- Closes the middle of a robot's rear end and holds its Wi-Fi radio, which must transmit through it.
- Datum: base centre, at the floor pan's underside; y runs outward to the rear, z up.
- Deck: 6 mm plate, underside at z = 89. Its edge runs 12.8 mm inside the robot's outer face, curve included: at y = 517.2 in the middle, at y = 513.4 at x = ±110. M4 screws come down through it at x = ±70, y = 506.
- Neighbouring corner covers begin at x = ±110.4. They stand from z = 0 to 95. Their outer faces are at y = 526.5 there, and lead by a curve of 150 mm radius into a flat end at y = 530.
- Radio: 116 by 28 mm body, reaching out to y = 522. Its 3 mm ears have their outer faces at y = 512, with holes at x = ±67, z = 50 for 3.5 by 16 mm tapping screws.
- Light knocks, backing at no more than 0.3 m/s. Indoors.
- Needed: 20 a year, with no budget for a mould.

A metal cap would screen the radio, and 20 a year can't pay for a mould, so the cap is sintered from black PA12. Printing also allows the upright bosses for the deck screws, and their holes, without slides.

- **Skin:** 4 mm wall, 219.2 mm wide, which leaves a 0.8 mm seam to each corner cover. Outer edges are rounded by 3 mm.
- **Deck joint:** a 5 mm ledge reaches 34 mm in from the outer face and passes under the deck's edge. Above it a 12 mm wide rim comes level with the deck's top and hides that edge.
- **Deck screws:** two bosses, 12 mm across and 10 mm deep, with 5 mm holes for melted-in M4 inserts. Plain nylon threads would wear when the cap comes off for service.
- **Radio:** two 9 mm bosses with 2.8 mm holes, 14 mm deep. The screws enter 13 mm, so the outside stays unbroken.
- **Foot:** a 4 mm lip along the lower edge reaches 16 mm in from the outer face.

The part in build123d (millimetres):

```python
"""Tail cap."""

import functools
import math
from build123d import *

BASE_HALF_W, CORNER_Y, NOSE_Y, NOSE_HALF_W = 285, 452, 530, 110
FLOOR_Z, DECK_Z, DECK_T = 235, 330, 6
TRAY_HALF_L = 440
TRAY_H = DECK_Z - DECK_T - FLOOR_Z
CAP_WALL, CAP_RIM, CAP_RETURN_Y, CAP_SEAM = 4, 12, 345, 0.8
MID_CAP_SCREW = (70, 506)
CAP_BOSS_X, CAP_BOSS_Y, CAP_BOSS_Z = 67, 512, 50
FACET = math.degrees(math.atan2(NOSE_Y - CORNER_Y, BASE_HALF_W - NOSE_HALF_W))
Z = Vector(0, 0, 1)
ON_BASE, BELOW = (Align.CENTER, Align.CENTER, Align.MIN), (Align.CENTER, Align.CENTER, Align.MAX)
SIGNS = (-1, 1)


def round_corners(points, radii):
    """A polygon with a radius of its own at each corner."""
    with BuildSketch() as outline:
        with BuildLine():
            Polyline(*points, close=True)
        make_face()
        for point, radius in zip(points, radii):
            if radius:
                fillet(outline.vertices().sort_by_distance((*point, 0))[0], radius)
    return outline.sketch


def plan(side, end):
    """The base from above, set in by these amounts at its sides and ends."""
    a = math.radians(FACET)
    x, crease = BASE_HALF_W - side, NOSE_HALF_W - end * math.tan(a / 2)
    quarter = [(x, NOSE_Y - end - (x - crease) * math.tan(a)), (crease, NOSE_Y - end)]
    half = quarter + [(-u, v) for u, v in quarter[::-1]]
    corner, blend = max(12 - side, 4), 150 - end
    return round_corners(half + [(-u, -v) for u, v in half], [corner, blend, blend, corner] * 2)


@functools.cache
def end_shell():
    """The skin of one end of the base, from which its three caps are cut."""
    with BuildPart() as shell:
        extrude(plan(0, 0), amount=DECK_Z - FLOOR_Z, dir=Z)
        fillet(shell.edges().group_by(Axis.Z)[-1], 3)
        fillet(shell.edges().group_by(Axis.Z)[0], 3)
        for low, high, end in ((0, 4, 16), (4, TRAY_H - 5, CAP_WALL), (TRAY_H - 5, TRAY_H, 34), (TRAY_H, TRAY_H + DECK_T, CAP_RIM)):
            with BuildSketch(Plane.XY.offset(low)):
                add(plan(CAP_WALL, end))
            extrude(amount=high - low, mode=Mode.SUBTRACT)
        Box(2 * (BASE_HALF_W - CAP_WALL), 2 * (TRAY_HALF_L + 0.5), TRAY_H, align=ON_BASE, mode=Mode.SUBTRACT)
        split(bisect_by=Plane.XZ.offset(-CAP_RETURN_Y), keep=Keep.BOTTOM)
    return shell.part


with BuildPart() as cap:
    add(end_shell())
    Box(2 * NOSE_HALF_W - CAP_SEAM, 2 * NOSE_Y + 10, 400, mode=Mode.INTERSECT)
    with Locations(*[(s * MID_CAP_SCREW[0], MID_CAP_SCREW[1], TRAY_H) for s in SIGNS]):
        Cylinder(6, 10, align=BELOW)
        Hole(2.5, 10)
    with BuildSketch(Plane.XZ.offset(-CAP_BOSS_Y)):  # bosses for the radio
        with Locations(*[(s * CAP_BOSS_X, CAP_BOSS_Z) for s in SIGNS]):
            Circle(4.5)
            Circle(1.4, mode=Mode.SUBTRACT)
    extrude(amount=CAP_BOSS_Y - NOSE_Y + 2)

result = cap.part
```
